A small compression spring presses a pawl on the face of a bronze worm wheel. It needs a fixed seat on that wheel, which is what this brief covers.

From the wheel's face, outward:
- a fixed pin begins at 2 mm; as the wheel turns, the pin's side passes 4.78 mm from the centre of the seat's hole and must not be touched;
- the spring's axis runs parallel to the face, 4.17 mm from it;
- a neighbouring bearing stands at 9 mm and must not be touched.

The spring is 5 mm outside and pushes with 4 N. Its end should sit on the seat's own centre line and must not wander sideways as the pawl swings. The wheel is 16 mm thick and offers a reamed 5 mm through hole, square to its face. The seat turns with the wheel, in grease, and must not work loose in 10,000 charges. One is used in each breaker, 150 a year.

At 4 N strength is no issue; position and a firm hold are. A round post turned from 7.94 mm free-cutting bar gives both in one lathe set-up and a single cross hole.

Its spigot is 5.03 mm across, a press fit in the wheel's 5 mm hole, and nearly 10 mm long. The shoulder stops on the wheel's face and so sets the spring's height without measuring. The head stands 8.14 mm out, 0.86 mm short of the bearing. With its radius of 3.97 mm it passes the fixed pin 0.81 mm clear.

A 5.3 mm hole is sunk into the head's side with a flat-ended drill as far as the centre line, 4.17 mm above the shoulder. Its floor is the spring's seat, and its wall holds the last 3 mm of the coils all round. The post is pressed in with this pocket facing the pawl. Zinc plating protects it.

The part in CadQuery (millimetres):

```python
"""Drive spring post.

The origin is on the spring's axis. +Z points into the wheel, whose face is at z = 4.17.
"""

import cadquery as cq

T8 = 7.94
BAR8 = 7.938
SMALL_GRIP = 0.03
END_PLAY = 0.2  # between the pawl and the wheel's face
DRIVE_POCKET = 5.3
POST_SPIGOT = 5

post = (
    cq.Workplane("XY", origin=(0, 0, -T8 / 2))
    .circle(BAR8 / 2)
    .extrude(T8 + END_PLAY)
    .faces("<Z")
    .edges()
    .chamfer(0.5)
    .faces(">Z")
    .workplane()
    .circle((POST_SPIGOT + SMALL_GRIP) / 2)
    .extrude(14 - (T8 / 2 + END_PLAY))
    .faces(">Z")
    .edges()
    .chamfer(0.5)
)

# the pocket runs from the axis out through the +Y side
pocket = cq.Workplane("XZ").circle(DRIVE_POCKET / 2).extrude(-T8)

result = post.cut(pocket)
```
